The rear of a robot's iron base is closed by a flat plate that carries its electrical connector. This part seals the joint. Positions are from the plate's centre, in mm.

- Plate: 234 wide, 162 high, corners of radius 8, 10 thick, stiff and flat.
- Opening in the base: 98 to either side, from 60 below to 62 above, corners of radius 10. The face round it is milled.
- Ten M5 screws pass through the joint, at (±36, ±72), (±108, ±72) and (±108, 0).
- Keeps out dust and water jets (IP65); grease may reach it from inside.
- The plate comes off for battery changes, so the seal must be easy to refit.
- 1,500 a year.

The screws are at most 72 mm apart and the plate is 10 mm thick, so solid rubber will be pressed evenly. NBR stands the grease. I use 1.2 mm sheet, to be squeezed to about 1 mm, or 17%.

A flat shape like this is cut in one stroke on a steel-rule die, which is cheap enough for 1,500 a year.

The gasket covers the whole rim of the plate, so it can be lined up by its edges. Its window is 196 × 122 mm, which leaves 7 mm of unbroken rubber between the side screws and the opening and 8 mm at the top and bottom rows. The screw holes are 6 mm, so the rubber doesn't catch on the threads.

I centre the window on the plate, although the opening sits 1 mm higher. The gasket then fits either way up and either face out. The 1 mm step at the top and bottom edges does no harm.

The model, in build123d:

```python
"""Connector gasket."""

import math
from typing import NamedTuple
from build123d import *

UP, DOWN, FAR, NEAR, REAR, FRONT = map(Vector, ((0, 0, 1), (0, 0, -1), (0, 1, 0), (0, -1, 0), (1, 0, 0), (-1, 0, 0)))
PITCH = {3: 0.5, 4: 0.7, 5: 0.8, 6: 1, 8: 1.25, 10: 1.5, 12: 1.75, 16: 1.5, 20: 1.5, 25: 1.5, 40: 1.5}
LEAD_IN = 0.5  # chamfer of seats, spigots and shaft ends
DRILL_POINT = 140
GASKET = 1.2
FINE_GROOVE = (2, 1.15)


def plane(origin, way):
    return Plane(origin, x_dir=FAR if abs(way.X) > 0.9 else REAR, z_dir=way)


BOX_WINDOW = (98, 42, 164)  # half width, sill, lintel
PANEL_SIZE = (234, 162)
PANEL_THICK = 10
PANEL_SCREWS = [(u, v) for u in (-108, -36, 36, 108) for v in (-72, 72)] + [(-108, 0), (108, 0)]
INLET_AT = (-70, 0)
INLET_CUT = (34, 84)


def corners(points):
    """A polygon's corners (x, y, radius) as (start, middle, end) of their arcs; the three coincide where it is sharp."""
    out = []
    for before, here, after in zip([points[-1], *points], points, [*points[1:], points[0]]):
        p = Vector(*here[:2])
        u, v = (Vector(*before[:2]) - p).normalized(), (Vector(*after[:2]) - p).normalized()
        radius, half = here[2] if len(here) > 2 else 0, math.radians(u.get_angle(v)) / 2
        run = radius / math.tan(half)
        out.append((p + u * run, p + (u + v).normalized() * (radius / math.sin(half) - radius), p + v * run) if radius else (p, p, p))
    return out


def sketch(points, on=Plane.XY):
    """A face from corners (x, y) or (x, y, radius)."""
    arcs, edges = corners(points), []
    for (a, m, b), (c, _, _) in zip(arcs, [*arcs[1:], arcs[0]]):
        if (a - b).length > 1e-6:
            edges.append(Edge.make_three_point_arc(a, m, b))
        if (b - c).length > 1e-6:
            edges.append(Edge.make_line(b, c))
    return on * Face(Wire(edges))


def oblong(x0, x1, y0, y1, radius=0):
    return [(x0, y0, radius), (x1, y0, radius), (x1, y1, radius), (x0, y1, radius)]


def centred(wide, high, radius, x=0, y=0):
    return oblong(x - wide / 2, x + wide / 2, y - high / 2, y + high / 2, radius)


def spun(points, on=Plane.XY):
    """A profile (radius, z) turned about the plane's z."""
    return on * Solid.revolve(sketch(points, Plane.XZ), 360, Axis.Z)


def rod(d, z0, z1, on=Plane.XY, d1=None):
    return spun([(0, z0), (d / 2, z0), ((d1 or d) / 2, z1), (0, z1)], on)


def remove(*solids):
    add(list(solids), mode=Mode.SUBTRACT)


def hole_profile(h):
    r, point = h.d / 2, 1 / math.tan(math.radians(DRILL_POINT / 2))
    mouth = [(0, h.over), (r + LEAD_IN, h.over), (r + LEAD_IN, 0), (r, -LEAD_IN)] if h.kind in ("bored", "reamed") else [(0, h.over), (r, h.over)]
    if h.kind == "grooved":
        return oblong(r - FINE_GROOVE[0] / 2, r + FINE_GROOVE[0] / 2, -h.depth, 0)
    if h.kind in ("bored", "sunk"):
        floor = [(r, -h.depth), (0, -h.depth)]
    elif h.kind == "drilled":
        floor = [(r, -h.depth), (0, -h.depth - r * point)]
    else:
        core, deep = pilot_drill(h)
        floor = [(r, -h.depth), (core / 2, -h.depth), (core / 2, -deep), (0, -deep - core / 2 * point)]
    return list(dict.fromkeys(mouth + floor))


def pilot_drill(h):
    """The drill that goes before a tap or reamer, and its depth."""
    return (round(h.d - PITCH[h.d] + 0.01, 1), h.depth + 2 * PITCH[h.d]) if h.kind == "tapped" else (round(h.d - (0.2 if h.d < 13 else 0.5), 1), h.depth + 1)


def drill(*groups):
    for h in groups:
        cutter = spun(hole_profile(h))
        remove(*(plane(p, h.way) * cutter for p in h.at))


class Flat(NamedTuple):
    """A piece cut from sheet: its outline, its windows, and its round holes (x, y, diameter)."""
    thick: float
    outline: list
    windows: list
    holes: list


def cut_out(flat):
    extrude(sketch(flat.outline), flat.thick, dir=UP)
    for window in flat.windows:
        extrude(sketch(window), flat.thick, dir=UP, mode=Mode.SUBTRACT)
    if flat.holes:
        remove(*(rod(d, 0, flat.thick, plane(Vector(x, y), UP)) for x, y, d in flat.holes))


def sheet_piece(flat, *taps):
    with BuildPart() as part:
        cut_out(flat)
        drill(*taps)
    return part.part


PANEL = Flat(PANEL_THICK, centred(*PANEL_SIZE, 8), [centred(*INLET_CUT, 3, *INLET_AT)], [])
PANEL_GASKET = Flat(GASKET, PANEL.outline, [centred(2 * BOX_WINDOW[0], BOX_WINDOW[2] - BOX_WINDOW[1], 10)], [(u, v, 6) for u, v in PANEL_SCREWS])

result = sheet_piece(PANEL_GASKET)
```
